Three of these in a row support a cable chain, and the cables leading to it, along the inner side of a gantry's runway. That makes 36 a year.

Each has a bay 1,150 mm long. From the middle of the bay, the runway's upright face has M5 threads at x = 0 and ±500 mm, all on one level. The chain is 126 mm wide and 44 mm high, and its centre line runs 74 mm from that face. Its end clip stands 60 mm below the thread line and is held by two M5 screws with nuts underneath, at x = −185 mm, 56 and 92 mm from the face.

The chain rolls down and lifts off again as the bridge travels at 1 m/s, and mustn't wander sideways. Load is under 100 N a bay. Powder settles on everything.

A light load over a long bay calls for folded sheet. The tray is 1.9 mm DC01, laser-cut with its holes and folded twice into a channel, then painted.

The back is 80 mm high, which puts the screw line 62 mm above the underside, with 18 mm of sheet over it. The front lip is 36 mm: enough to guide a 44 mm chain, yet low enough to see and reach it. Inside, the channel is 144 mm wide, so the chain has 9 mm on each side.

At 1,148 mm long, it leaves 2 mm between neighbours, so no tray has to be trimmed on site.

Every tray has the two holes for the end clip, though only one in three uses them. That costs two small cuts, and saves a second drawing and any mix-up at erection.

The part in build123d (millimetres):

```python
"""Chain tray. x = 0 is the middle of the bay, y = 0 the runway's face, and z = 0 the tray's underside, 62 below the thread line."""

from collections import namedtuple
from build123d import *

X, Y, Z = Vector(1, 0, 0), Vector(0, 1, 0), Vector(0, 0, 1)
BOTH = (-1, 1)
Tube = namedtuple("Tube", "w h wall r")
SHEET, BEND_R = 1.9, 2
SPAN = 5000
RUNWAY = Tube(228.6, 177.8, 12.7, 19.05)
CLIP_BOLT = (-20, 18)
TRAY_L = 1148
TRAY_W = 148
TRAY_BACK = 80
TRAY_LIP = 36
TRAY_BOLT = (-500, 0, 500)
TRAY_BOLT_Z = 62
X_CHAIN_AT = (-205, (RUNWAY.w + TRAY_W - SPAN) / 2)
Row = namedtuple("Row", "kind size depth points along")
CLEARANCE = {3: 3.4, 4: 4.5, 5: 5.5, 6: 6.6, 8: 9, 10: 11, 12: 13.5, 16: 17.5, 20: 22}
COUNTERBORE = {4: (8, 5), 5: (10, 8.5), 8: (15, 9), 10: (18, 11), 12: (20, 13)}
THREAD_PITCH = {3: 0.5, 4: 0.7, 5: 0.8, 6: 1, 8: 1.25, 10: 1.5, 12: 1.75, 16: 2, 20: 2.5}


def row(kind, size, depth, points, along=-Z):
    """kind: "drilled" or "reamed" to size; "clear", "sunk" (counterbored), "tapped" (through) or "blind" (tapped) for a screw of that size;
    "fine" is tapped through with the fine thread of a gland or a buffer."""
    return Row(kind, size, depth, [Vector(p) for p in points], along)


TRAY_CLIP = [(X_CHAIN_AT[0] - CLIP_BOLT[0], X_CHAIN_AT[1] + SPAN / 2 - RUNWAY.w / 2 + s * CLIP_BOLT[1], SHEET) for s in BOTH]
TRAY_HOLES = [row("clear", 5, SHEET, [(x, SHEET, TRAY_BOLT_Z) for x in TRAY_BOLT], -Y), row("clear", 5, SHEET, TRAY_CLIP)]


def mouths(r):
    return [Plane(p, z_dir=-r.along).location for p in r.points]


def pilot_depth(r):
    """A blind thread's core hole runs three pitches past it."""
    return r.depth + 3 * THREAD_PITCH[r.size]


def drill(rows):
    """Cuts the rows into the part that is being built."""
    for r in rows:
        with Locations(*mouths(r)):
            if r.kind == "sunk":
                CounterBoreHole(CLEARANCE[r.size] / 2, COUNTERBORE[r.size][0] / 2, COUNTERBORE[r.size][1], r.depth + 1)
            elif r.kind == "blind":
                Hole(r.size / 2, r.depth)
                Hole((r.size - THREAD_PITCH[r.size]) / 2, pilot_depth(r))
            else:
                Hole((CLEARANCE[r.size] if r.kind == "clear" else r.size) / 2, r.depth + 1)


HALF = SHEET / 2
TRAY_SECTION = [(HALF, TRAY_BACK), (HALF, HALF), (TRAY_W - HALF, HALF), (TRAY_W - HALF, TRAY_LIP)]


def sheet_along(edge):
    sides = [[edge @ t + (edge % t).cross(Z) * s * HALF for t in (0, 0.5, 1)] for s in BOTH]
    with BuildSketch() as shape:
        with BuildLine():
            for a, b, c in sides:
                Line(a, c) if edge.geom_type == GeomType.LINE else ThreePointArc(a, b, c)
            for k in (0, 2):
                Line(sides[0][k], sides[1][k])
        make_face()
    return shape.sketch


def folded(section):
    """The sheet along a section's middle line, with its bend radii."""
    with BuildLine() as middle:
        FilletPolyline(*section, radius=BEND_R + HALF)
    with BuildSketch() as shape:
        for edge in middle.edges():
            add(sheet_along(edge))
    return shape.sketch


with BuildPart() as part:
    extrude(Plane.YZ * folded(TRAY_SECTION), amount=TRAY_L / 2, dir=X, both=True)
    drill(TRAY_HOLES)

result = part.part
```
